A toy quadcopter holds its height by a barometer on its circuit board, and gusts from the rotors upset the reading. A pad over the sensor has to calm the air. Datum: the centre of the sensor's lid, facing up.

- Slow changes of pressure must reach the sensor freely.
- A square socket in the cover above is 4.4 mm wide inside, with 0.5 mm corner radii. Its end stop lies at +2.7 mm and its rim at +0.7 mm.
- The pad is put into the socket first. It must stay there by itself while the cover is lowered on to the board.
- It must touch the lid despite small errors in height, without a hard push on the sensor.
- Dry indoor use, 200,000 a year.

Open-cell foam passes slow pressure changes and breaks up gusts, and it is soft enough to rest on a sensor. A closed-cell pad would seal the lid.

The pad is a 5 mm square in a 4.4 mm socket. That 0.6 mm of squeeze holds it while the cover comes down, with no adhesive to clog the cells. Its corners are rounded by 0.5 mm, like the socket's.

Between stop and lid there is 2.7 mm. I make the pad 4 mm thick, so it is pressed by 1.3 mm, about a third. An error of a few tenths in the height of board or cover then still leaves it in touch with the lid.

A plain outline of one thickness can be cut from sheet on a steel-rule die, many at a stroke.

CAD program (CadQuery, mm):

```python
"""Barometer foam."""

import cadquery as cq

FOAM_SIZE = 5
FOAM_R = 0.5
FOAM_THICK = 4

result = (
    cq.Workplane("XY")
    .rect(FOAM_SIZE, FOAM_SIZE)
    .extrude(FOAM_THICK)
    .edges("|Z")
    .fillet(FOAM_R)
)
```
